- Hangs the elbow drive of a ceiling-mounted robot 168 mm below its first arm, and encloses the elbow motor.
- Datum: axis and the drive's flange face.
- Drive, below: flange 97 mm across with a 71.96 mm spigot and twelve M3 threads on an 86.5 mm circle. The motor above it is 71 mm across up to 73 mm; cables leave its middle upward.
- Arm, above: a 92 mm recess, 3 mm deep, starting at 168 mm. Eight M4 clearance holes on an 83 mm circle and a hole for a 4 mm dowel at 41.5 mm radius, midway between two of them and, seen from above, midway between two of the drive's threads.
- The drive is bolted on first, with a straight driver from above.
- The second arm's cover swings past 53 mm from the axis.
- Loads: 105 N upward, 265 mm from the axis; 240 N m of twist when the elbow hits its stop.
- The cables inside carry 200 V. The column is earthed through its two end faces, which meet bare metal on the arm and the drive.
- Quantity: 200 a year.

A round motor inside and an arm swinging outside call for a tube. I turn it from 6061, drill the flanges and paint it, with the fits and both end faces masked: bare metal there earths the column.

The bore is 72 mm past the motor and narrows to 70 mm above it, where the room is free. The outside is 80 mm: the heads of the M3 foot screws, 5.5 mm across on 86.5 mm, then just clear the tube. At the 4 mm wall, the 240 N m stop gives 240,000 × 40 / 1,383,000 = 7 MPa. Stiffness matters more: 105 N at 265 mm tilts the lower end by only 0.0001 rad.

The foot is 97 mm across and 8 mm thick. The head enters the arm's recess by 3 mm and is 15 mm thick in all, for M4 threads 10 mm deep. Twelve 3.3 mm holes through the head line up with the foot screws and let the driver through.

The model, in CadQuery:

```python
"""Column."""

import math
import cadquery as cq

PITCH = {3: 0.5, 4: 0.7, 5: 0.8, 6: 1.0, 8: 1.25}
CLEAR = {3: 3.4, 4: 4.5, 5: 5.5, 6: 6.6, 8: 9.0}
PLAY = 0.04  # off each spigot's diameter
LEAD_IN, BEVEL = 0.5, 1  # chamfers: at fits; on the foot's upper and the head's lower outer edge
COLUMN_H = 168
COLUMN_D, COLUMN_BORE, COLUMN_HEAD, COLUMN_FOOT = 80, 72, 92, 97
COLUMN_HEAD_H, COLUMN_FOOT_H, COLUMN_PILOT = 12, 8, 3
COLUMN_PCD, FOOT_PCD = 83, 86.5
COLUMN_TOP, COLUMN_STEP = COLUMN_H + COLUMN_PILOT, 80  # the bore narrows above the motor can
COLUMN = [
    (COLUMN_BORE, 0, LEAD_IN), (COLUMN_FOOT, 0), (COLUMN_FOOT, COLUMN_FOOT_H, BEVEL), (COLUMN_D, COLUMN_FOOT_H), (COLUMN_D, COLUMN_H - COLUMN_HEAD_H),
    (COLUMN_HEAD - PLAY, COLUMN_H - COLUMN_HEAD_H, BEVEL), (COLUMN_HEAD - PLAY, COLUMN_TOP, LEAD_IN), (COLUMN_BORE - 2, COLUMN_TOP, 1),
    (COLUMN_BORE - 2, COLUMN_STEP + 2), (COLUMN_BORE, COLUMN_STEP),
]


def corners(profile):
    """(radius, z) round a turned section whose rows are (diameter, z) or (diameter, z, chamfer)."""
    places, out = [(row[0] / 2, row[1]) for row in profile], []
    for k, (row, here) in enumerate(zip(profile, places)):
        if len(row) == 2:
            out.append(here)
            continue
        for other in (places[k - 1], places[(k + 1) % len(places)]):
            share = row[2] / math.dist(here, other)
            out.append((here[0] + (other[0] - here[0]) * share, here[1] + (other[1] - here[1]) * share))
    return out


column = (
    cq.Workplane("XZ")
    .polyline(corners(COLUMN))
    .close()
    .revolve(360, (0, 0, 0), (0, 1, 0))
)

# foot screws
column = (
    column.faces("<Z").workplane()
    .polarArray(FOOT_PCD / 2, 15, 360, 12)
    .hole(CLEAR[3], COLUMN_FOOT_H)
)

# tapped M4: the thread, then its core drill three pitches deeper
column = (
    column.faces(">Z").workplane()
    .polarArray(COLUMN_PCD / 2, 22.5, 360, 8)
    .cboreHole(round(4 - PITCH[4], 1), 4, 10.2, depth=10.2 + 3 * PITCH[4])
)

# reamed
column = (
    column.faces(">Z").workplane()
    .pushPoints([(COLUMN_PCD / 2, 0)])
    .hole(4, 7)
)

# a straight driver reaches the foot screws through these
column = (
    column.faces(">Z").workplane()
    .polarArray(FOOT_PCD / 2, 15, 360, 12)
    .hole(3.3, COLUMN_PILOT + COLUMN_HEAD_H)
)

result = column
```
